An armoured housing with a tilting drive inside stands on the 4 mm deck of a target vehicle, and this part joins the two so that the housing can be lifted off and rain stays out. With the hull's middle as datum, the housing's walls are 214 mm wide outside and 198 inside, and run from 242 ahead (front wall 8 thick) to 185 behind (rear frame 6 thick); the deck has an opening 220 wide from 244 ahead to 192 behind, with a 2 mm rubber gasket round it, and leads must pass up through the middle. A knock puts 220 N m on the housing about a crosswise axis, a guard stands 138 to the left of the datum, and 40 a year are built.

The flange lies flat and shows only its edge to level fire, so it needn't be hard plate. It is laser-cut from 10 mm S235, which welds easily to the walls and stiffens the thin deck round its opening.

It measures 268 x 484 mm with corners of 25. That leaves 4 mm to the guard, and a land of 24 mm outside the deck's opening for the gasket.

Twelve 9 mm holes take M8 screws along the land: four on each long side, 135 apart, and two at each end. The end rows are 460 mm apart, so the knock pulls 220 / 0.46 = 480 N on one row, or 240 N a screw. The number of screws therefore serves the seal more than the strength.

The inner opening of 198 x 413 mm follows the walls' inner faces, so the leads and the drive have the housing's full width.

The part in build123d (millimetres):

```python
"""Housing flange."""

from build123d import *

WALL_T = 8
PLATE = 6
HULL_L = 880
CLEAR = {2.5: 2.9, 3: 3.4, 4: 4.5, 5: 5.5, 6: 6.6, 8: 9, 10: 11}
WASHER_T = 1.6
HOUSING_W = 214
HOUSING_FRONT = -242
HOUSING_REAR = 195
FLANGE_W, FLANGE_FRONT, FLANGE_REAR, FLANGE_T, FLANGE_R = 268, -268, 216, 10, 25
FLANGE_INSET = 12
FLANGE_SCREWS = ([(s * (FLANGE_W / 2 - FLANGE_INSET), -215 + 135 * k) for s in (-1, 1) for k in range(4)]
                 + [(x, y) for x in (-43, 43) for y in (FLANGE_FRONT + FLANGE_INSET, FLANGE_REAR - FLANGE_INSET)])
INSIDE_X = HOUSING_W / 2 - WALL_T
FRAME_REAR = HOUSING_REAR - WALL_T - WASHER_T
FLANGE_OPENING = (2 * INSIDE_X, HOUSING_FRONT + WALL_T, FRAME_REAR - PLATE)
CUT = Mode.SUBTRACT


def holes(points, d, plane=Plane.XY):
    """Through holes in the part that is being built."""
    with Locations(*[plane * Pos(*p) for p in points]):
        Hole(d / 2, depth=HULL_L)


def flange_opening():
    width, front, rear = FLANGE_OPENING
    with Locations((0, (front + rear) / 2)):
        RectangleRounded(width, rear - front, 15, mode=CUT)


thickness = FLANGE_T
hole = CLEAR[8]
opening = flange_opening

with BuildPart() as flange:
    with BuildSketch():
        with Locations((0, (FLANGE_FRONT + FLANGE_REAR) / 2)):
            RectangleRounded(FLANGE_W, FLANGE_REAR - FLANGE_FRONT, FLANGE_R)
        opening()
    extrude(amount=thickness)
    holes(FLANGE_SCREWS, hole)

result = flange.part
```
